The footrest of a leg trainer tilts about a fixed cross axle, and this part is its hub. The axle is 9.98 mm in diameter. From the machine's middle plane, the footrest's two side flanges, 2 mm thick, have their outer faces at 52 mm on either side. A clamp plate 5 mm thick, which holds the chosen angle, has its outer face at 70.5 mm on the far side only. Bearing flanges face the part at 71 mm on each side and turn slowly while the footrest stands still. A bracing patient pushes with 390 N, up to 110 mm above the axle, and all of that moment has to reach the clamp plate through this part. The tilt is changed by hand about once a session, with the clamp loose. Plan for 1,500 pieces a year, used indoors.

Torsion decides this one: 390 N × 110 mm = 43 N m runs from the footrest's flanges out to a plate on one side. A precision steel tube, 14 mm outside with a 1.8 mm wall, sees 115 MPa in shear from it, below the 136 at which S235 yields.

The bore is 10.4 mm. It passes over the 9.98 mm axle with 0.2 mm of room all round, so no machining or bush is needed for a joint that moves once a session.

The tube is sawn to 141 mm. Its far end is flush with the clamp plate, and each end stays 0.5 mm from the bearing flange beside it, so the footrest is located sideways without rubbing. Flanges and clamp plate slip over the plain outside and are welded there, and the whole footrest is powder coated together.

The part in build123d (millimetres):

```python
"""Foot tube, along z from its near end; the machine's middle plane lies at z = 70.5."""

from build123d import *

FOOT_TUBE_D, FOOT_TUBE_WALL, FOOT_TUBE_HALF = 14, 1.8, 70.5
LOW = (Align.CENTER, Align.CENTER, Align.MIN)
outside = FOOT_TUBE_D
bore = FOOT_TUBE_D - 2 * FOOT_TUBE_WALL
length = 2 * FOOT_TUBE_HALF
edge = 0

with BuildPart() as ring:
    Cylinder(outside / 2, length, align=LOW)
    Cylinder(bore / 2, length, align=LOW, mode=Mode.SUBTRACT)
    if edge:
        chamfer(ring.edges().filter_by(GeomType.CIRCLE), edge)

result = ring.part
```
